Seen from behind, a toy engine should show a fan. It is a separate piece so that it can have a darker colour than the engine round it.

- Datum: the front of the groove that holds it, on the engine's axis.
- The groove is 15.7 mm across and 1.4 mm wide. It closes round the fan as the engine's two halves are pressed together.
- The opening behind the groove is 14 mm across.
- The engine's rear lip begins 2.8 mm behind the datum, and nothing may stand out past it.
- The fan need not turn, and carries no load.
- Two per toy, 200,000 a year, at the lowest cost.

Since nothing has to turn, one disc with a fan in relief does the job of hub, blades and shroud. It is 15.4 mm across and 1.2 mm thick, which leaves 0.15 mm all round and 0.2 mm endwise in the groove. The halves then close without pinching it, and the 14 mm opening keeps it in.

Eight blades stand 0.4 mm proud and widen from the hub outward. Three rings stand 0.2 mm proud, so the blades read as the upper layer. The hub is 3 mm across and 0.8 mm high. The tallest point is 2.0 mm from the disc's back, inside the engine's lip.

It is injection moulded in dark ABS. All relief lies on one face, so the mould opens straight, and the gate can sit on the rim, which the groove hides.

The part in build123d (millimetres):

```python
"""Pod fan. z = 0 is the disc's plain face, 0.1 mm behind the datum when the fan sits midway in its groove; z points to the engine's rear."""

from build123d import *

FAN_T = 1.2
FAN_R = 7.7
FAN_BLADES, FAN_RINGS, FAN_HUB_R, FAN_RELIEF = 8, (3.1, 4.7, 6.3), 1.5, 0.4
FAN_RING_W, FAN_BLADE_W = 0.7, (0.5, 1.4)
UP = (Align.CENTER, Align.CENTER, Align.MIN)


def rod(start, way, diameter, length, end_diameter=None, lead_in=0):
    """A round peg, post or core pin."""
    end_r = (end_diameter or diameter) / 2
    tip = [(end_r, length - lead_in), (end_r - lead_in, length)] if lead_in else [(end_r, length)]
    with BuildPart() as body:
        with BuildSketch(Plane.XZ):
            Polygon((0, 0), (diameter / 2, 0), *tip, (0, length), align=None)
        revolve(axis=Axis.Z)
    return Plane(start, z_dir=way) * body.part


with BuildPart() as fan:
    Cylinder(FAN_R, FAN_T, align=UP)
    with BuildSketch(Plane.XY.offset(FAN_T)):
        for r in FAN_RINGS[::-1]:
            Circle(r + FAN_RING_W / 2)
            Circle(r - FAN_RING_W / 2, mode=Mode.SUBTRACT)
    extrude(amount=FAN_RELIEF / 2)
    with BuildSketch(Plane.XY.offset(FAN_T)):
        with PolarLocations(0, FAN_BLADES):
            root, tip = (FAN_HUB_R / 3, FAN_BLADE_W[0] / 2), (FAN_RINGS[-1], FAN_BLADE_W[1] / 2)
            Polygon((root[0], -root[1]), (tip[0], -tip[1]), tip, root, align=None)
    extrude(amount=FAN_RELIEF)
    add(rod((0, 0, FAN_T), (0, 0, 1), 2 * FAN_HUB_R, 2 * FAN_RELIEF, lead_in=0.3))

result = fan.part
```
